In each of a toy's two gearboxes this part takes the drive from a 1.2 mm square belt and hands it to an acetal wheel, at 2,300 rpm and up to 3.3 mN·m; 100,000 are needed a year. It turns on a fixed 2 mm steel shaft, between the end of a 4.2 mm boss, which is the datum, and a face 7.55 mm above it; the belt's middle runs at 0.7 mm and the floor lies at −2.3 mm. The wheel, 14 mm away, has 42 teeth of module 0.5 with a profile shift of −0.3, spans 3.7 to 6.7 mm and must turn three times slower; a 4.3 mm post stands below it, past which the belt must slip, and the motor's pulley, 4.4 mm across in its groove, must turn at least 3.5 times faster.

Pulley and pinion are one moulding, so no joint has to carry the torque. Nylon runs against the wheel's acetal, an unlike pair that suits this fast mesh. The tooth force is only 3.3 / 3.5 = 0.9 N.

A groove 19.2 mm across gives 20.4 / 5.6 = 3.64 to the motor. The flanges rise 0.8 mm, which leaves 1.4 mm to the neighbouring post, and the 1.2 mm belt just slips through.

Three to one asks for 14 teeth. So few would be undercut, so they have a profile shift of +0.3, which matches the wheel.

The belt runs almost level with the boss's end. The rim therefore hangs 1.3 mm below the hub, round the boss, over a recess that also keeps the walls at 1.6 mm. The hub is 7.2 mm long, which leaves 0.35 mm of end play and steadies the part against the belt's sideways pull.

The part in build123d (millimetres):

```python
"""Pulley gear. Z = 0 is the rim's open end, 1.3 mm below the datum (the end of the boss); the pinion points up."""

import math
from build123d import *

DRAFT = 0.7
GEAR_BORE = 2.12
MODULE = 0.5
PINION = 14
SECTOR = 96
SHIFT = 0.3
BACKLASH = 0.1
TALL = 0.15  # modules by which the gaps of every 14-tooth pinion are deeper; another such pinion drives a 96-tooth sector with longer teeth, and here it is only extra clearance
PULLEY_ROOTS = (4.4, 19.2)
BELT = 1.2
PULLEY_WIDE = 4
PULLEY_FLANGE = 0.8
PULLEY_RECESS = 1.3
PINION_WIDE = 4.5
SHAFT_BOSS = 4.6
CUT = Mode.SUBTRACT


def polar(r, angle):
    return r * math.cos(math.radians(angle)), r * math.sin(math.radians(angle))


def peg(at, d, root, tip, on=Plane.XY, taper=DRAFT):
    """A round post or core pin, d across at its tip and wider toward its root."""
    plane = Plane(on.from_local_coords((*at, root)), x_dir=on.x_dir, z_dir=on.z_dir * math.copysign(1, tip - root))
    long = abs(tip - root)
    return Solid.make_cone(d / 2 + long * math.tan(math.radians(taper)), d / 2, long, plane) if taper else Solid.make_cylinder(d / 2, long, plane)


def posts(places, d, root, tip, on=Plane.XY, taper=DRAFT, mode=Mode.ADD):
    add([peg(at, d, root, tip, on, taper) for at in places], mode=mode)


def holes(places, d, start, end, on=Plane.XY):
    posts(places, d, start, end, on, 0, CUT)


def teeth(count, shift, span=None, inset=0):
    """An involute wheel in plan with a tooth on +X, or the sector of one with span teeth to each side."""
    pressure = math.radians(20)
    pitch = MODULE * count / 2
    base, tip, root = pitch * math.cos(pressure), pitch + MODULE * (1 + shift + TALL * (count == SECTOR)) - inset, pitch - MODULE * (1.25 - shift + TALL * (count == PINION)) - inset
    involute = lambda a: math.tan(a) - a
    thick = MODULE * (math.pi / 2 + 2 * shift * math.tan(pressure)) - BACKLASH / 2 - 2.2 * inset
    half = lambda r: math.degrees(thick / (2 * pitch) + involute(pressure) - involute(math.acos(min(base / r, 1))))
    start = max(base, root)
    edges, ends = [], []
    for k in range(-span, span + 1) if span else range(count):
        flanks = [[polar(r, 360 * k / count + side * half(r)) for r in (root, start, (start + tip) / 2, tip)] for side in (-1, 1)]
        for flank in flanks:
            edges += [Edge.make_three_point_arc(*flank[1:])] + ([Edge.make_line(*flank[:2])] if start > root else [])
        edges.append(Edge.make_line(flanks[0][3], flanks[1][3]))
        ends += [flanks[0][0], flanks[1][0]]
    gaps = ends[1:] + ([(0, 0), (0, 0)] if span else []) + ends[:1]
    return Face(Wire(edges + [Edge.make_line(a, b) for a, b in zip(gaps[::2], gaps[1::2])]))


def toothed(count, shift, z0, z1, span=None):
    extrude(Pos(0, 0, z0) * teeth(count, shift, span), amount=z1 - z0, dir=(0, 0, 1))


def pulley_rim(root):
    """Two flanges and a groove for the belt, which lies in the middle of the width."""
    r, tip, middle, half = root / 2, root / 2 + PULLEY_FLANGE, PULLEY_WIDE / 2, BELT / 2 + 0.1
    with BuildSketch(Plane.XZ) as rim:
        Polygon((0, 0), (tip, 0), (tip, middle - half - 0.2), (r, middle - half), (r, middle + half), (tip, middle + half + 0.2), (tip, PULLEY_WIDE), (0, PULLEY_WIDE), align=None)
    return rim.sketch


with BuildPart() as part:
    revolve(pulley_rim(PULLEY_ROOTS[1]), Axis.Z)
    posts([(0, 0)], PULLEY_ROOTS[1] - 3.2, 0, PULLEY_WIDE - 1.6, taper=2, mode=CUT)
    posts([(0, 0)], SHAFT_BOSS, PULLEY_WIDE, PULLEY_RECESS)
    toothed(PINION, SHIFT, PULLEY_WIDE, PULLEY_WIDE + PINION_WIDE)
    holes([(0, 0)], GEAR_BORE, 0, 10)

result = part.part
```
